Two of these carry a rolling ruler, one at each end of a white ABS drum; 400,000 are needed a year. Distances run along the axis from the drum's mid-length.

- Drum: 16 mm outside, 13.6 mm bore, ending at 43.5 mm. Its marks end at 34.2 mm and must stay visible.
- One turn must move the ruler 60 mm on paper without slipping. A pair must match within 0.05 mm in diameter and run square, with contact as far out as possible.
- Ruler body: 10.2 mm radius of room around the axis. A thrust pad faces the wheel at 46.65 mm, with a 2.4 mm bearing hole in it. A lip at 47.3 mm retains whatever enters from below; the wheel should yield slightly as it snaps past.
- Drum lengths vary by 0.2 mm, yet the thrust faces must end up 93 mm apart within 0.05 mm.
- Load: 50 N, and 0.15 N m into the drum.

Sixty millimetres a turn sets the diameter at 19.1 mm. The wheel is injection moulded in black ABS, which solvent cement bonds to the drum, and pairs come from one cavity so that they match.

It is a cup over the drum's end, which keeps the walls thin. The tread has 72 ribs, 0.25 mm deep, to bite the paper. Only its outer 3 mm has no draft, so contact stays far out.

Inside, eight undrafted ribs measure 15.92 mm across and grip the drum 0.08 mm tight, which centres and squares the wheel. Cement fills the gaps between them. Each rib ends in a 0.4 mm shoulder, small enough to yield when wet with cement while a jig sets the length.

The coned floor is about 1 mm thick, so it springs as the pin passes the lip. A 4.4 mm hub takes the thrust. The 2.2 mm pin reaches 0.7 mm past the lip; at 50 N its root is near yield and needs a test.

The model, in CadQuery:

```python
"""Wheel. The cup's mouth is z = 0, 36 mm from the drum's mid-length, and the pin points along +z."""

from math import cos, dist, pi, radians, sin, tan
import cadquery as cq

TURN = 60  # travel in one turn: six whole centimetres
WHEEL_D = TURN / pi
WHEEL_W = 9.2
TREAD_RIBS, TREAD_DEPTH = 72, 0.25
BAND_W = 3  # the outer band has no draft and runs on the paper; the rest of the tread falls away
CONE_H, HUB_D, HUB_END = 0.8, 4.4, 10.5
PIN_D, PIN_L, PIN_END_R = 2.2, 1.5, 0.1
ROLLER_DRAFT = 0.6
ROOT_R = 0.3
FLOOR_T = 1  # the cup's floor springs as the pin passes the lip in the ruler's body
CUP_DEPTH, CEMENT_PLAY, CUP_LEAD = WHEEL_W - FLOOR_T, 0.04, 0.2
CUP_RIBS, CUP_RIB_W, CRUSH = 8, 0.6, 0.08  # ribs without draft, tight by CRUSH on the drum's diameter, centre and square the cup
SHOULDER_W, SHOULDER_H = 0.4, 0.7  # a step on each rib seats the drum's end; wet with cement, it yields as a jig sets the length over the hubs within 0.05
LAP = CUP_DEPTH - SHOULDER_H
DRUM_D = 16
FLOOR_R = (DRUM_D + CEMENT_PLAY) / 2  # of the cup that takes its end
MOUTH_R = FLOOR_R + CUP_DEPTH * tan(radians(ROLLER_DRAFT))
CREST_R = (DRUM_D - CRUSH) / 2  # of the cup's ribs

hub_r, face_r = HUB_D / 2, WHEEL_D / 2 - TREAD_DEPTH - ROOT_R

tread = []
for n in range(2 * TREAD_RIBS):
    r, a = WHEEL_D / 2 - TREAD_DEPTH * (n % 2), n * pi / TREAD_RIBS
    tread.append((r * cos(a), r * sin(a)))

# every flank of the tread lies equally far from the axis, so an even draft scales the outline
(x0, y0), (x1, y1) = tread[:2]
flank_r = (x0 * y1 - x1 * y0) / dist(tread[0], tread[1])
scale = 1 - (WHEEL_W - BAND_W) * tan(radians(ROLLER_DRAFT)) / flank_r
foot = [(x * scale, y * scale) for x, y in tread]

band = cq.Workplane("XY", origin=(0, 0, WHEEL_W - BAND_W)).polyline(tread).close().extrude(BAND_W)
drafted = (
    cq.Workplane("XY")
    .polyline(foot).close()
    .workplane(offset=WHEEL_W - BAND_W)
    .polyline(tread).close()
    .loft()
)

# coned face, hub and pin
nose = (
    cq.Workplane("XZ")
    .polyline([(0, WHEEL_W), (face_r, WHEEL_W), (hub_r, WHEEL_W + CONE_H), (hub_r, HUB_END), (PIN_D / 2, HUB_END),
               (PIN_D / 2, HUB_END + PIN_L), (0, HUB_END + PIN_L)])
    .close()
    .revolve()
    .faces(">Z").edges().fillet(PIN_END_R)
)

cup = (
    cq.Workplane("XZ")
    .polyline([(0, 0), (MOUTH_R + CUP_LEAD, 0), (MOUTH_R, CUP_LEAD), (FLOOR_R, CUP_DEPTH),
               (hub_r, CUP_DEPTH + CONE_H), (0, CUP_DEPTH + CONE_H)])
    .close()
    .revolve()
    .edges("%CIRCLE").edges(cq.selectors.RadiusNthSelector(1))  # round the floor
    .fillet(ROOT_R)
)

# centring rib, with its lead-in and its shoulder
rib = (
    cq.Workplane("XZ")
    .polyline([(MOUTH_R, CUP_LEAD), (CREST_R, 3 * CUP_LEAD), (CREST_R, LAP), (CREST_R - SHOULDER_W, LAP),
               (CREST_R - SHOULDER_W, CUP_DEPTH + CONE_H), (MOUTH_R, CUP_DEPTH + CONE_H)])
    .close()
    .extrude(CUP_RIB_W / 2, both=True)
)

wheel = band.union(drafted).union(nose).cut(cup)
for n in range(CUP_RIBS):
    wheel = wheel.union(rib.rotate((0, 0, 0), (0, 0, 1), n * 360 / CUP_RIBS))

result = wheel
```
